The rotor of a wafer aligner turns on this hollow shaft, through which a 3 mm rod works the grip. Heights are from the top of its toothed wheel, in mm. Going down come the wheel (25 bore, 13 long), two bearings of 25 bore and 9 width with 21 between them, and an M25 × 1.5 locknut, 8 long; the shaft must end within 61.5. On top sits a rotor flange, 4 thick with a 30 bore. Four M3 screws on a 38 circle, at 0, 90, 180 and 270 degrees, pass through flange and shaft into the wheel, and a 3 mm dowel at 45 degrees on that circle sets the flange's angle. A 12 mm sleeve slides in the shaft's upper end, in a dry bush of 14 outside and 8 length, and reaches down to -6. A hand may load the rotor with 100 N, 84 from the axis. Yearly: 300.

Everything on this shaft has to run true to one axis, so bore, bearing seat and thread are turned in one chucking, and the 25 mm seat is then ground. The pilot and the bush's seat lie on the flange's other side, and are turned last, with the shaft held in a collet by its ground seat. Stainless 303 cuts cleanly and needs no plating that would upset the fit.

The bore is 13 mm, which gives the 12 mm sleeve 0.5 mm all round below its bush. The 14 mm seat for the bush is 8 mm deep and ends in a shoulder. Even so hollow, the shaft is strong: the hand's 8.4 N m on a section modulus of 1,420 mm³ gives 6 MPa.

The upper flange is 46 mm across and 5 thick, and the four screws clamp it between rotor flange and wheel, so the wheel needs no key. Above it a pilot, 0.04 mm under 30 and 4 high, centres the rotor flange. A relief groove between seat and thread lets the grinding wheel run out and the nut reach the bearing. The shaft ends 61 mm down.

CAD program (build123d, mm):

```python
"""Spindle."""

import math
from build123d import *

def polar(radius, angle):
    return radius * math.cos(math.radians(angle)), radius * math.sin(math.radians(angle))


def ring_of(circle, count, first=0):
    return [polar(circle / 2, first + k * 360 / count) for k in range(count)]


def facing(way, points):
    return [Location(Plane(origin=point, z_dir=way)) for point in points]


def above(z, points):
    return facing((0, 0, 1), [(x, y, z) for x, y in points])


CLEAR = {2: 2.4, 2.5: 2.9, 3: 3.4, 4: 4.5}
DOWEL = 3
PLAY = 0.04  # off the shaft of a pilot or running fit
TIGHT = 0.02  # off a hole that a dowel is pressed into
LEAD_IN = 0.4
SPINDLE_BEARING = (25, 42, 9)
SPACER_L = 21
BEARING_STACK = SPACER_L + 2 * SPINDLE_BEARING[2]
WHEEL_HUB_L = 5.5
WHEEL_FACE = 7.5
SPINDLE_BORE, SPINDLE_FLANGE, SPINDLE_FLANGE_T, SPINDLE_PILOT, SPINDLE_PCD = 13, 46, 5, 30, 38
LOCKNUT_L = 8
SPINDLE_SEAT_L = WHEEL_HUB_L + WHEEL_FACE + BEARING_STACK
SPINDLE_L = SPINDLE_SEAT_L + LOCKNUT_L + 1
SPINDLE_SCREWS, SPINDLE_DOWEL = ring_of(SPINDLE_PCD, 4), [polar(SPINDLE_PCD / 2, 45)]
FLANGE_WEB = 4
SLEEVE_BUSH = (12, 14, 8)
DOWNWARD = (Align.CENTER, Align.CENTER, Align.MAX)


def drilled(places, d, depth, point=False):
    with Locations(*places):
        Cylinder(d / 2, depth, align=DOWNWARD, mode=Mode.SUBTRACT)
        if point:
            with Locations((0, 0, -depth)):
                Cone(0, d / 2, d / 2 / math.tan(math.radians(59)), align=DOWNWARD, mode=Mode.SUBTRACT)


def turned(profile):
    """A piece of revolution about z, from (diameter, z) or (diameter, z, chamfer) corners."""
    with BuildPart(mode=Mode.PRIVATE) as piece:
        with BuildSketch(Plane.XZ) as section:
            with BuildLine():
                Polyline(*[(c[0] / 2, c[1]) for c in profile], close=True)
            make_face()
            for d, z, size in (c for c in profile if len(c) > 2):
                chamfer(section.vertices().sort_by_distance((d / 2, z, 0))[0], size)
        revolve(axis=Axis.Z)
    return piece.part


SPINDLE_D, SPINDLE_TOP = SPINDLE_BEARING[0], SPINDLE_FLANGE_T + FLANGE_WEB
BUSH_SEAT_Z = SPINDLE_TOP - SLEEVE_BUSH[2]
SPINDLE_RELIEF = (SPINDLE_D - 2.2, -SPINDLE_SEAT_L - 2, -SPINDLE_SEAT_L + 1)  # diameter, from, to
SPINDLE_PROFILE = [
    (SPINDLE_BORE, -SPINDLE_L, LEAD_IN), (SPINDLE_D, -SPINDLE_L, 1), (SPINDLE_D, SPINDLE_RELIEF[1]), SPINDLE_RELIEF[:2], SPINDLE_RELIEF[::2], (SPINDLE_D, SPINDLE_RELIEF[2]),
    (SPINDLE_D, 0), (SPINDLE_FLANGE, 0, LEAD_IN), (SPINDLE_FLANGE, SPINDLE_FLANGE_T, LEAD_IN), (SPINDLE_PILOT - PLAY, SPINDLE_FLANGE_T), (SPINDLE_PILOT - PLAY, SPINDLE_TOP, 0.5),
    (SLEEVE_BUSH[1], SPINDLE_TOP, LEAD_IN), (SLEEVE_BUSH[1], BUSH_SEAT_Z), (SPINDLE_BORE, BUSH_SEAT_Z),
]

with BuildPart() as spindle:
    add(turned(SPINDLE_PROFILE))
    drilled(above(SPINDLE_FLANGE_T, SPINDLE_SCREWS), CLEAR[3], SPINDLE_FLANGE_T)
    drilled(above(SPINDLE_FLANGE_T, SPINDLE_DOWEL), DOWEL - TIGHT, SPINDLE_FLANGE_T)

result = spindle.part
```
